In a surgical robot arm, a cable pulley between two drive stages turns on a fixed axle, which stands on one side of a 12 mm aluminium plate with a 12 mm hole. Measured from the plate's face, the pulley's two ball bearings, 15 x 28 x 7, have their outer faces at 7 and 35 mm. Below the first bearing the pulley leaves a round room of 32 mm diameter, from 1 mm above the plate. The output cables pull sideways with up to 1,550 N at 28 mm above the plate, and the pulley turns about one turn back and forth. Both bearings must stay on the axle, and the axle must not tilt. 600 are needed a year.

The axle is a cantilever, so its foot decides the design. The moment at the plate is 1,550 N x 28 mm = 43 N m. A foot of 30 mm, nearly all that the pulley's room allows, needs about 10 kN of clamping to stay closed, which an M8 screw from behind gives. The 12 mm stub ends 0.5 mm short of the plate's back, so the screw's washer draws the foot down and doesn't bottom on the stub.

I turn it from C45 bar. At the lower end of the 15 mm journal the moment is 1,550 x 21 = 32.6 N m. With the screw's core hole inside, that gives about 100 MPa, well within this steel.

A 19 mm shoulder, 1 mm high, touches only the first bearing's inner ring. The journal ends flush with the second bearing at 35 mm, where an M5 thread takes a screw and washer that keep both on. Both threads are cut on the lathe.

CAD program (CadQuery, mm):

```python
"""Reduction axle."""

import cadquery as cq

SLIP = 0.04
TIGHT = 0.008
PITCHES = {5: 0.8, 8: 1.25}
BEARINGS = {"6902": (15, 28, 7)}


def tap(body, size, depth, level, way):
    """Tapped holes; a blind one is drilled three pitches deeper."""
    pitch = PITCHES[size]
    core, deep = round(size - pitch + 0.001, 2), depth + 3 * pitch
    mouth, inward = cq.Vector(0, 0, level), cq.Vector(0, 0, way)
    thread = cq.Solid.makeCylinder(size / 2, depth, mouth, inward)
    drill = cq.Solid.makeCylinder(core / 2, deep, mouth, inward)
    tip = cq.Solid.makeCone(core / 2, 0, 0.3 * core, mouth + inward * deep, inward)
    return body.cut(thread).cut(drill).cut(tip)


def race(name):
    """Outside of a bearing's inner ring: the largest shoulder that may touch it."""
    bore, outside, _ = BEARINGS[name]
    return round(bore + 0.32 * (outside - bore), 1)


bearing, first, top = "6902", 7, 35
foot, high = 30, 6
stub, plate = 12, 12
screw, keeper = (8, 16), (5, 10)
edge = 0.3

journal, shoulder, low = BEARINGS[bearing][0] + TIGHT, int(race(bearing)), 0.5 - plate

pin = (
    cq.Workplane("XY")
    .circle(foot / 2).extrude(high)
    .edges("%CIRCLE").chamfer(edge)
    .faces(">Z").workplane(origin=(0, 0, 0))
    .circle(shoulder / 2).extrude(first - high)
    .faces(">Z").edges().chamfer(edge)
    .faces(">Z").workplane(origin=(0, 0, 0))
    .circle(journal / 2).extrude(top - first)
    .faces(">Z").edges().chamfer(edge)
    .faces("<Z").workplane(origin=(0, 0, 0))
    .circle((stub - SLIP) / 2).extrude(-low)
    .faces("<Z").edges().chamfer(edge)
)
pin = tap(pin, *screw, low, 1)
pin = tap(pin, *keeper, top, -1)

result = pin
```
